- The visible body of a pool robot; it carries handle, lid and cable. Datum: pool floor under the robot's middle; x left, y rearward, z up, mm.
- Chassis posts: (±100, 146) to z 219, 4.8 mm screws from below; (±90, -193.8) to z 102.5, 3.5 mm screws.
- Handle screws: (±119, -113), from below.
- Front cover: screws at (±125, -12), z 236; hooks under an edge at y -160, from x ±35 to ±46; a notch in its front fits round a tab on this part, x 60 to 74, y -168.5 to -157, top z 237.
- Lid hinge pins: x ±56, y 154, z 247; caps screwed 8.3 fore and aft.
- Filter basket, 228 by 128, lifts out about y 58; its hinge stands 8 proud at the rear.
- Side jets: their bezels cover y -74 to -1, z 178 to 231. Light: 9 wide, z 105 to 171, in the nose.
- Cable clamp feet: (47.5, -140.7) and (76.5, -115.3), z 212; 100 N upward on each.
- Front wheels reach z 141 at x 167 to 207, y -150.
- Sun, chlorine. 100,000 a year.

Handle, lid and cable hang on this part, and it stands in the sun, so it is one ASA moulding with a 3.3 mm wall. It parts along its lower edge. Slides form the two jet openings and the light's, and two more the room over the front screw lugs.

Just inside the rim, 5 mm down, lies a 3 mm deck. It stiffens the open top and gives handle, cover and hinge caps one level to stand on. Its opening lets the basket out. The lower edge rises to about z 147 to pass over the front wheels.

Rear bosses and front lugs meet the chassis' posts. Ribs that stand 14.5 mm below the deck run from the handle screws and hinges to the outer wall, so a lift does not bend the deck alone.

The cable's feet lie inside the opening, so each gets an arm: a rib 18 mm deep that runs back to deck and wall. With 100 N at 20 mm on about 1.9 mm of thickness it sees some 20 MPa.

The part in CadQuery (millimetres):

```python
"""Shell. The grey body. Inside its rim lies a deck for handle, cover and lid; two bosses and two lugs meet the chassis' posts, and two arms carry the cable's clamp."""

import math
import cadquery as cq

DRAFT = 0.6
WALL = 2.5
LEAD_IN = 0.5
SHUT_OFF = 4  # degrees, where the two halves of a mould meet on each other
COVE = 1.2
RIM, RIM_RISE, WIDEST_Y, TAIL_TAPER = 241, 0.045, -30, 0.03
RIM_ROW = (RIM, 156, -177, 168, 3.1, 4.4)
HULL = [(85, 189, -209, 210, 3.3, 4.4), (140, 186, -204, 204, 3.3, 4.4), (195, 175, -193, 189, 3.3, 4.4), RIM_ROW, (RIM + 8, 152, -174, 164, 3.1, 4.4)]
SHELL_WALL, RIM_WIDTH, DECK, DECK_WALL = 3.3, 2.5, 5, 3
SKIRT = [(-240, 96), (-183, 96, 16), (-155, 150, 28), (0, 122, 20), (165, 166, 30), (240, 168)]  # the shell's lower edge: y, z, radius
JET = [(-74, 228, 7), (-68, 178, 10), (-44, 181, 12), (-1, 203, 9), (-2, 231, 7)]  # a side grille's bezel: y, z, radius
JET_THROAT = [(-64.5, 224.5, 4), (-64.5, 192, 4), (-46, 191.5, 9), (-26, 201, 5), (-26, 224.5, 4)]
JET_COMB = 146
LENS = [(-4.5, 105, 4.4), (4.5, 105, 4.4), (4.5, 171, 4.4), (-4.5, 171, 4.4)]  # x, z, radius
GRIP_SCREW = (119, -113)
GRIP_SEAT = 226.5
GROMMET = (62, -128)
CABLE_TAB = (60, 74, -168.5, -157, 237)  # the shell's tab ahead of the cable: from x to x, from y to y, top
CLAMP_Z = 212
CLAMP_TURN = -70
CLAMP_FOOT = (-18, 7)
CLAMP_RIB = 18
CLAMP_WELL = 231  # the top of the room over the clamp's arms
HINGE = (154, 247)
HINGE_X = 56
HINGE_D = 6
CAP, CAP_SCREW, CAP_FOOT = (6.2, 11.5), 8.3, -(HINGE_D + 0.3) / 2  # a hinge cap's half sizes, screws and underside, from the pin
DECK_FRONT = -160
SCREW_A, SCREW_B, SCREW_C = (4.8, 19, 9.1, 4, 3.85, 5.2), (3.5, 13, 6.6, 2.9, 2.8, 3.9), (2.9, 9.5, 5.5, 2.4, 2.3, 3.3)
PILOT_A, PILOT_B, PILOT_C = SCREW_A[4], SCREW_B[4], SCREW_C[4]
HOLE_A = SCREW_A[5]
BAND_POST, SHELL_LUG = ((90, -193.8), 102.5, SCREW_B), (6.6, 12)
REAR_POST = ((100, 146), 219, SCREW_A)
BASKET_Y = 58
COVER_SCREW, TAB = (125, -12), 236  # the intermediate cover's screws, and the underside of their tabs
BASKET = (114, 64)
BASKET_FOOT = 33.5
PANEL_LIP = 1.5
KNUCKLE_R = 3.2
DOOR_HINGE = (BASKET[1] + PANEL_LIP + KNUCKLE_R, BASKET_FOOT - WALL + KNUCKLE_R)
ALONG_X, ALONG_Y = cq.Plane.named("YZ"), cq.Plane.named("XZ")  # sketch (y, z), depth x; sketch (x, z), depth -y


def tan(degrees):
    return math.tan(math.radians(degrees))


def polar(radius, degrees):
    return radius * math.cos(math.radians(degrees)), radius * math.sin(math.radians(degrees))


def rect(x0, x1, y0, y1, r=0):
    return [(x0, y0, r), (x1, y0, r), (x1, y1, r), (x0, y1, r)]


def both_sides(half):
    """Corners of a symmetric outline, from those of its +x half."""
    return [*half, *((-x, *rest) for x, *rest in reversed(half) if x)]


def about(half_x, half_y, r=0, at=(0, 0)):
    return rect(at[0] - half_x, at[0] + half_x, at[1] - half_y, at[1] + half_y, r)


def outline(corners, grow=0.0, z=0.0):
    """The closed wire through corners (x, y) or (x, y, radius) at height z, moved outward by grow."""
    spots = [cq.Vector(c[0], c[1], z) for c in corners]
    hand = math.copysign(1, sum(a.cross(b).z for a, b in zip(spots, spots[1:] + spots[:1])))
    edges, ends = [], []
    for k, spot in enumerate(spots):
        come, go = (spot - spots[k - 1]).normalized(), (spots[(k + 1) % len(spots)] - spot).normalized()
        spot = spot + (come + go).cross(cq.Vector(0, 0, hand)) * (grow / (1 + come.dot(go)))
        turn = math.atan2(come.cross(go).z * hand, come.dot(go))
        radius = max(corners[k][2] + math.copysign(1, turn) * grow, 0.2) if len(corners[k]) > 2 and corners[k][2] else 0
        leg = radius * math.tan(abs(turn) / 2)
        middle = spot + (go - come).normalized() * (radius * (1 / math.cos(turn / 2) - 1)) if radius else None
        ends.append((spot - come * leg, middle, spot + go * leg))
    for k, (start, middle, end) in enumerate(ends):
        if middle is not None:
            edges.append(cq.Edge.makeThreePointArc(start, middle, end))
        edges.append(cq.Edge.makeLine(end, ends[(k + 1) % len(ends)][0]))
    return cq.Wire.assembleEdges(edges)


def loft(wires, ruled=False):
    return cq.Workplane(obj=cq.Solid.makeLoft(wires, ruled))


def prism(corners, z0, z1, draft=DRAFT, grow=0.0, on=cq.Plane.named("XY")):
    """The outline at z0, drawn to z1; it narrows by draft on the way (negative: it widens)."""
    ends = [outline(corners, grow, z0), outline(corners, grow - abs(z1 - z0) * tan(draft), z1)]
    return loft([wire.moved(on.location) for wire in ends], True)


def peg(d, z0, z1, at=(0, 0), draft=DRAFT):
    """A round pin or hole of diameter d at z0, drawn to z1 with draft."""
    start, way, length = cq.Vector(*at, z0), cq.Vector(0, 0, math.copysign(1, z1 - z0)), abs(z1 - z0)
    if draft:
        return cq.Workplane(obj=cq.Solid.makeCone(d / 2, d / 2 - length * tan(draft), length, start, way))
    return cq.Workplane(obj=cq.Solid.makeCylinder(d / 2, length, start, way))


def bore(d, z0, z1, at=(0, 0)):
    """A hole whose mouth at z0 has a lead-in chamfer."""
    lead = min(LEAD_IN, d / 8)
    profile = [
        (0, z0),
        (d / 2 + lead, z0),
        (d / 2 - lead * tan(DRAFT), z0 + math.copysign(lead, z1 - z0)),
        (d / 2 - abs(z1 - z0) * tan(DRAFT), z1),
        (0, z1),
    ]
    return cq.Workplane("XZ", origin=(*at, 0)).polyline(profile).close().revolve(360, (0, 0, 0), (0, 1, 0))


def pair(*bodies):
    """The bodies, and the same shapes on the robot's other side."""
    both = cq.Workplane()
    for body in bodies:
        both = both.add(body).add(body.mirror("YZ", (0, 0, 0)))
    return both


def one(body):
    """The solid that a boolean left."""
    return cq.Workplane(obj=max(body.solids().vals(), key=lambda s: s.Volume()))


def boss(outside, pilot, z0, z1, at=(0, 0)):
    """A screw boss with its mouth at z0 and its root at z1."""
    return peg(outside, z0, z1, at, -DRAFT).cut(bore(pilot, z0, z1, at))


def even(rows, count):
    """Rows at even steps of their first size, on curves that pass through the given rows and never overshoot them."""
    rates = [[(v - u) / (b[0] - a[0]) for u, v in zip(a, b)] for a, b in zip(rows, rows[1:])]
    slopes = [rates[0], *([2 * p * q / (p + q) if p * q > 0 else 0 for p, q in zip(a, b)] for a, b in zip(rates, rates[1:])), rates[-1]]
    out = []
    for i in range(count):
        s = rows[0][0] + (rows[-1][0] - rows[0][0]) * i / (count - 1)
        k = min(sum(r[0] <= s for r in rows), len(rows) - 1) - 1
        h = rows[k + 1][0] - rows[k][0]
        t = (s - rows[k][0]) / h
        out.append([(1 + 2 * t) * (1 - t) ** 2 * a + t * (1 - t) ** 2 * h * p + t * t * (3 - 2 * t) * b + t * t * (t - 1) * h * q for a, b, p, q in zip(rows[k], rows[k + 1], slopes[k], slopes[k + 1])])
    return out


def girth(row, inset=0.0, z=None):
    """The body's outline at one of its rows, moved in by inset. It lies parallel to the rim, or level at z."""
    height, half, front, rear, front_power, rear_power = row

    def spot(angle):
        c, s = math.cos(angle), math.sin(angle)
        depth, power = (rear - WIDEST_Y, rear_power) if s > 0 else (WIDEST_Y - front, front_power)
        reach = (abs(c) ** power + abs(s) ** power) ** (-1 / power)
        y = WIDEST_Y + depth * reach * s
        return cq.Vector(half * reach * c * (1 - TAIL_TAPER * max(reach * s, 0) ** 2), y, 0)

    angles = [math.radians(90 + 10 * k) for k in range(36)]
    spots = [spot(a) + (spot(a - 0.01) - spot(a + 0.01)).normalized().cross(cq.Vector(0, 0, inset)) for a in angles]
    points = [cq.Vector(p.x, p.y, height + RIM_RISE * p.y if z is None else z) for p in spots]
    return cq.Wire.assembleEdges([cq.Edge.makeSpline(points, periodic=True, parameters=[float(k) for k in range(37)])])


def hull(inset=0.0):
    """The shell's outer shape, or the room inside it."""
    return loft([girth(row, inset) for row in even(HULL, 7)])


def rim_z(y):
    return RIM + RIM_RISE * y


def under_rim(depth):
    return prism([(-300, 0), (300, 0), (300, rim_z(300) - depth), (-300, rim_z(-300) - depth)], -300, 300, 0, on=ALONG_X)


def top_plan(inset, draft=1.0):
    """The rim's outline, moved in by inset, as an upright prism that narrows upward by draft."""
    return loft([girth(RIM_ROW, inset + (z - RIM) * tan(draft), z) for z in (215, 300)], True)


def under_skirt():
    """All that lies below the shell's lower edge."""
    return prism([(-240, -50), (240, -50), *reversed(SKIRT)], -240, 240, 0, on=ALONG_X)


def deck_z(y):
    return rim_z(y) - DECK


def deck_opening(z0=220, z1=252, draft=0.0):
    return prism(both_sides([(50, DECK_FRONT, 15), (85, -139, 10), (85, -112, 10), (100, -88, 10), (128, -72, 4), (128, -21, 3), (118, -21, 2), (118, BASKET_Y + DOOR_HINGE[0] + KNUCKLE_R + 1, 4)]), z0, z1, draft)


def clamp_places():
    """The two halves of the cable's clamp, with y upward and z away from the face on which they meet."""
    return [cq.Plane((*GROMMET, CLAMP_Z), (*polar(1, turn + 90), 0), (*polar(1, turn), 0)) for turn in (CLAMP_TURN, CLAMP_TURN + 180)]


def clamp_feet():
    return [place.toWorldCoords((CLAMP_FOOT[0], 0, CLAMP_FOOT[1])).toTuple()[:2] for place in clamp_places()]


def clamp_well():
    """The room over the clamp's two arms, down from the deck's opening."""
    return deck_opening(CLAMP_WELL, CLAMP_Z, SHUT_OFF)


def clamp_arm(at, turn):
    """A boss for one of the clamp's feet, on a deep rib from the deck and the shell's wall."""
    rib = prism(rect(2, 90, -1.3, 1.3), RIM - DECK, CLAMP_Z - CLAMP_RIB).rotate((0, 0, 0), (0, 0, 1), turn).translate((*at, 0))
    rib = one(rib.intersect(hull(SHELL_WALL / 2)).intersect(under_rim(DECK + DECK_WALL / 2)).cut(clamp_well()))
    return one(rib.union(peg(7.4, CLAMP_Z, CLAMP_Z - CLAMP_RIB, at)).cut(bore(PILOT_B, CLAMP_Z, CLAMP_Z - CLAMP_RIB, at)))


def cable_tab(inset=0.0):
    *plan, top = CABLE_TAB
    return prism(rect(*plan, 2.5), deck_z(plan[2]) - DECK_WALL - inset, top - inset, 5, -inset)


def shell_lug():
    """Behind the shell's front edge, for the screw that comes up through the chassis' front post."""
    ((x, y), foot, _), (wide, high) = BAND_POST, SHELL_LUG
    lug = prism(about(wide / 2, 10, wide / 2 - 0.2, (x, y + wide / 2 - 10)), foot + high, foot)
    return one(lug.intersect(hull(SHELL_WALL / 2)).cut(bore(PILOT_B, foot, foot + high, (x, y))))


def gusset(at, turn, start):
    """A rib under the deck, from near a screw out to the shell's wall."""
    top = deck_z(at[1]) - DECK_WALL / 2
    rib = prism(rect(start, 45, -1.1, 1.1), top, top - 16).rotate((0, 0, 0), (0, 0, 1), turn).translate((*at, 0))
    return one(rib.intersect(hull(SHELL_WALL / 2)))


def cap_screws():
    return [(HINGE_X, HINGE[0] + hand * CAP_SCREW) for hand in (-1, 1)]


def jet_funnel(inset):
    """The left grille's sleeve from its mouth, which lies just outside the shell, to the throat."""
    mouth = cq.Plane((167, 0, 231), (0, 1, 0), (1, 0, 0.33))
    slant = math.hypot(1, 0.33)
    return loft([
        outline([(y, (z - 231) * slant, r) for y, z, r in JET], -1.8 - inset).moved(mouth.location),
        outline(JET_THROAT, -inset, JET_COMB).moved(ALONG_X.location),
    ], True)


def lens_slot(grow, draft=DRAFT):
    return prism(LENS, 212, 184, draft, grow, ALONG_Y)


def under(at):
    return deck_z(at[1]) - DECK_WALL + 0.5


y, pad, (post, post_top, _) = HINGE[0], HINGE[1] + CAP_FOOT, REAR_POST

room = hull(SHELL_WALL).intersect(under_rim(DECK + DECK_WALL)).faces(">Z").edges().fillet(COVE)
recess = top_plan(RIM_WIDTH, -1).union(prism(rect(-92, 92, 150, 190), 240, 260, -5)).cut(under_rim(DECK))

bosses = pair(
    boss(8.6, PILOT_A, post_top, under(post), post),
    shell_lug(),
    peg(9, TAB - 17, TAB, COVER_SCREW, -DRAFT),
    peg(11, GRIP_SEAT, under(GRIP_SCREW), GRIP_SCREW, 0),
    prism(about(CAP[0] - 0.2, CAP[1], at=(HINGE_X, y)), pad, deck_z(y) - 1.5, 0),
    *(peg(6, pad - 2, pad - 10, at) for at in cap_screws()),
)

ribs = pair(gusset(GRIP_SCREW, -25, 5.2), gusset((HINGE_X, y), 90, -6))
for at, turn in zip(clamp_feet(), (-80, -50)):
    ribs = ribs.add(clamp_arm(at, turn))
ribs = ribs.add(cable_tab().cut(under_rim(DECK + 1)))

screw_holes = pair(
    peg(PILOT_A, TAB, TAB - 17, COVER_SCREW),
    *(peg(PILOT_C, pad, pad - 8, at) for at in cap_screws()),
    peg(HOLE_A, 222, 235, GRIP_SCREW, 0),
)

shell = (
    hull()
    .intersect(under_rim(0))
    .cut(under_skirt().add(room))
    .cut(recess)
    .cut(pair(jet_funnel(-0.2)).add(deck_opening()).add(lens_slot(0.15)))
    .union(bosses)
    .union(ribs)
    .cut(cable_tab(2.2))
    .cut(screw_holes)
)

result = shell
```
